Two leaf chains and a cable pass over one sheave at the head of a stacker's lifting ram.

- Datum: the sheave's middle plane and axis.
- Chains: pitch 25.4 mm, 24 mm high, 34 mm over their pins, centred 24.5 mm either side of the middle. Their strands hang 152 mm apart, with 26 kN in each.
- ISO 4347 asks for a tread at least five pitches in diameter and 1.05 times as wide as the pins are long.
- An 8 mm cable runs in the middle and must travel exactly as far as the chains.
- Two sealed roller bearings, 40 x 68 x 38 mm, measure 93 mm over their inner rings. Their outer rings are 37 mm wide.
- The yoke's cheeks are 96 mm apart.
- About 10 rev/min, greasy and dusty.
- 30 a year.

Strands 152 mm apart with a chain 24 mm high call for treads of 128 mm, just over the five pitches of 127 mm. Each is 37 mm wide, where 35.7 mm is required.

The cable must keep pace with the chains, so its centre has to run on the same 152 mm circle. Its groove is 9 mm wide with a 144 mm floor. Two thin ribs, 152 mm in diameter, hold it and separate it from the chains. Outside the chains, rims 3 mm wide and 12 mm high guide them, which makes the sheave 92 mm wide. Chain makers ask for rims of tread plus chain height, 152 mm in diameter, so these stand level with the ribs. Rims 6 mm high would be only 140 mm in diameter and end below the chains' pins.

I turn it from C45 bar, one tread and one bearing seat from each end, so each pair is concentric. The outer rings are pressed in with 0.04 mm against an 18 mm shoulder in the middle. Rim edges are broken 0.3 mm.

The model, in CadQuery:

```python
"""Twin sheave."""

import cadquery as cq

PRESS = 0.04
EDGE_BREAK = 0.3  # turned on the edges of rims and ribs
LINES = {"left chain": (-50, 5), "forks": (-40, 8), "laser": (-9, 10), "scanner": (4, 10), "lamps": (17, 8), "aerial": (29, 8), "right chain": (50, 5)}  # up the mast: x, diameter
CHAIN_H = 24
SHEAVE_D, TREAD_W, SHEAVE_RIM = 152, 37, 3  # pitch circle; ISO 4347: a tread of five pitches or more, 1.05 times as wide as the chain's pins are long
BEARING_D, BEARING_W = 68, 38  # NNF 5008
TWIN = TREAD_W / 2 + 6
FREE_SHEAVE_W = 2 * (TWIN + SHEAVE_RIM) + TREAD_W
OVER_RINGS = FREE_SHEAVE_W + 1


def crest(r, start, end):
    """The top of a turned rim from start to end, with both edges broken."""
    step = EDGE_BREAK if end > start else -EDGE_BREAK
    return [(r - EDGE_BREAK, start), (r, start + step), (r, end - step), (r - EDGE_BREAK, end)]


def turned(corners):
    """Revolves corners (radius, length) about z."""
    return cq.Workplane("XZ").polyline(corners).close().revolve(360, (0, 0, 0), (0, 1, 0))


bore, tread, w, seat = (BEARING_D - PRESS) / 2, (SHEAVE_D - CHAIN_H) / 2, FREE_SHEAVE_W / 2, OVER_RINGS / 2 - BEARING_W + 0.5
rim, rib, groove = TWIN + TREAD_W / 2, TWIN - TREAD_W / 2, (LINES["forks"][1] + 1) / 2
half = [(bore - 3, seat), (bore, seat), (bore, w - 1), (bore + 1, w), *crest(tread + 12, w, rim), (tread, rim), (tread, rib), *crest(tread + 12, rib, groove), (tread + 8, groove)]
# two chain treads, and a groove for the fork cable between them
sheave = turned([*half, *((x, -z) for x, z in reversed(half))])

result = sheave
```
